A slide finds its home position with a slot sensor on its side wall, and something on the carriage has to interrupt the beam. That's this piece; 500 a year.

Datum: the carriage's middle along y, the slide's middle for x, the bed for z. The carriage's side face is at x = 41.5, with two M3 threads at y = ±15, z = 65.5. Its top at z = 76 must stay free for tool plates. The fixed wall beneath reaches out to x = 42.5 and up to z = 55.

The sensor's slot is open at the top, from x = 46.7 to 51.7 and z = 45 to 54. At home it stands at y = 0. The beam should be blocked from 5 mm behind home until 20 to 30 mm along the stroke, then free for the rest. No load but its own weight at 500 mm/s, in dry rooms.

It is a light piece with two bends and no load, so 1 mm DC01 sheet will do, laser-cut, bent and zinc plated.

A tab 60 long lies on the carriage's side and ends at z = 70, well under the tool plate. The sheet steps outward at z = 56, which clears the wall by 1 and the sensor by 2. Then it drops as a blade down to z = 47. That puts 7 mm of blade in the slot, with 2 left below it.

The blade lies between x = 48.5 and 49.5, so it has about 2 mm on each side in the slot. It is 50 long and centred, so the beam comes free 25 mm from home.

The two bends are only 8 apart over the outside, too close for an ordinary V-die. They are formed together in a step tool, with inside radii of 1.2.

The part in CadQuery (millimetres):

```python
"""Flag. Its origin is the carriage's; the blade hangs in the sensor's gap."""

import cadquery as cq

WIDTH = 85
CLEAR = {2: 2.4, 2.5: 2.9, 3: 3.4, 4: 4.5, 5: 5.5}
WALL_Z = 55
CARRIAGE_W = 83
FLAG_T, FLAG_BEND_R, FLAG_OUT = 1, 1.2, 7
FLAG_L, FLAG_TAB_L, FLAG_CORNER_R = 50, 60, 1
FLAG_TOP, FLAG_TAB_Z, FLAG_STEP_Z, FLAG_TIP_Z = 70, 60, WALL_Z + 1, 47
FLAG_SCREW_Y, FLAG_SCREW_Z = 15, 65.5


def pair(x, *rest):
    return [(-x, *rest), (x, *rest)]


def mirrored(half):
    return half + [(-x, z) for x, z in reversed(half)]


def bend(x, z):
    """Selects the edge along y that runs through this point of the section."""
    return cq.selectors.NearestToPointSelector((x, 0, z))


def flag_outline(tip):
    """The flag seen from the side, with the blade's edge at that height."""
    return mirrored([(FLAG_L / 2, tip), (FLAG_L / 2, FLAG_TAB_Z), (FLAG_TAB_L / 2, FLAG_TAB_Z), (FLAG_TAB_L / 2, FLAG_TOP)])


wing, blade, outer = CARRIAGE_W / 2, WIDTH / 2 + FLAG_OUT, FLAG_BEND_R + FLAG_T
section = [(wing, FLAG_TOP), (wing, FLAG_STEP_Z), (blade - FLAG_T, FLAG_STEP_Z), (blade - FLAG_T, FLAG_TIP_Z),
           (blade, FLAG_TIP_Z), (blade, FLAG_STEP_Z + FLAG_T), (wing + FLAG_T, FLAG_STEP_Z + FLAG_T), (wing + FLAG_T, FLAG_TOP)]

side = (
    cq.Workplane("YZ")
    .polyline(flag_outline(FLAG_TIP_Z)).close()
    .extrude(WIDTH)
    .edges("|X").fillet(FLAG_CORNER_R)
)
flag = (
    cq.Workplane("XZ")
    .polyline(section).close()
    .extrude(FLAG_TAB_L, both=True)
    .edges(bend(wing, FLAG_STEP_Z)).fillet(outer)
    .edges(bend(blade - FLAG_T, FLAG_STEP_Z)).fillet(FLAG_BEND_R)
    .edges(bend(blade, FLAG_STEP_Z + FLAG_T)).fillet(outer)
    .edges(bend(wing + FLAG_T, FLAG_STEP_Z + FLAG_T)).fillet(FLAG_BEND_R)
    .intersect(side)
)
screws = (
    cq.Workplane("YZ", origin=(wing, 0, 0))
    .pushPoints(pair(FLAG_SCREW_Y, FLAG_SCREW_Z))
    .circle(CLEAR[3] / 2)
    .extrude(FLAG_T)
)

result = flag.cut(screws)
```
